We need the running surface for the driven wheels of an 18 kg garden robot. It climbs 45% on wet lawn and shouldn't tear the turf or shake the cameras on paving.

Origin: the wheel's middle plane, z outward. The plastic rim has a radius of 91 mm at its inner edge (z -23) and 90.5 at its outer edge (z 20). Twelve ribs across it, 3 wide, stand up to 1.6 proud and end at z 14. A wheel cover of 85.5 mm radius sits outboard of z 20. The axle runs 110 mm above the ground, and the wheel arch begins at a radius of 120. Keep within 54 mm of width.

Peak torque is 10 N m and the worst radial load 525 N. Sun, mud and fertiliser are daily company. Two per machine, 120,000 a year.

EPDM withstands sun and weather. It is pressed and cured directly round the rim, so there is no separate tyre to stretch on or creep. The rim's twelve ribs mould their own grooves: 10 N m at 92 mm radius is 9 N a rib, or about 0.15 MPa on its side.

The band is about 6 mm thick and 50 wide. It wraps both rim edges, 5 mm thick on the outside, so it can't walk off sideways. That outer lip stays 1 mm clear of the wheel cover.

Lugs rise 13 mm to the 110 mm radius. They taper from about 18 mm at the base to 6 at the tip, to dig in and to shed mud. There are 20 on each half, offset by half a pitch. A new lug therefore meets the ground every 17 mm, which smooths the roll on paving. Toward the shoulders they fall away to the band.

The part in CadQuery (millimetres):

```python
"""Tread."""

import cadquery as cq

FINE_DRAFT = 0.6
WHEEL_R = 110
TREAD_W = 50
RIM_R = 91
TREAD_R = 97
LUGS = 20
RIM_IN = -23
RIM_OUT = 20
COVER_R = 85.5

half = TREAD_W / 2


def section(z, root, tip, top):
    return cq.Wire.makePolygon(
        [
            cq.Vector(TREAD_R - 2, -root, z),
            cq.Vector(top, -tip, z),
            cq.Vector(top, tip, z),
            cq.Vector(TREAD_R - 2, root, z),
        ],
        close=True,
    )


def lug(side):
    return cq.Solid.makeLoft(
        [
            section(0, 10, 3, WHEEL_R),
            section(side * (half - 6), 9.6, 2.2, WHEEL_R - 0.5),
            section(side * (half - 0.2), 8.6, 7.6, TREAD_R - 1),
        ],
        True,
    )


tread = (
    cq.Workplane("XZ")
    .polyline(
        [
            (TREAD_R, 0),
            (TREAD_R - 0.5, half - 1),
            (TREAD_R - 1.5, half),
            (COVER_R + 1.4, half),
            (COVER_R + 1, RIM_OUT),
            (RIM_R - 0.5, RIM_OUT),
            (RIM_R, RIM_IN),
            (RIM_R - 2, RIM_IN),
            (RIM_R - 1.8, -half),
            (TREAD_R - 1.5, -half),
            (TREAD_R - 0.5, 1 - half),
        ]
    )
    .close()
    .revolve(360, (0, 0, 0), (0, 1, 0))
)

lugs = [
    lug(side).rotate(cq.Vector(0, 0, 0), cq.Vector(0, 0, 1), (k + (1 - side) / 4) * 360 / LUGS)
    for side in (1, -1)
    for k in range(LUGS)
]
tread = tread.union(cq.Workplane("XY").newObject(lugs))

notches = (
    cq.Workplane("XY", origin=(0, 0, RIM_IN))
    .polarArray(RIM_R - 0.2, 15, 360, 12)
    .rect(3.6, 3)
    .extrude(RIM_OUT - 6 - RIM_IN, taper=FINE_DRAFT)
)

result = tread.cut(notches)
```
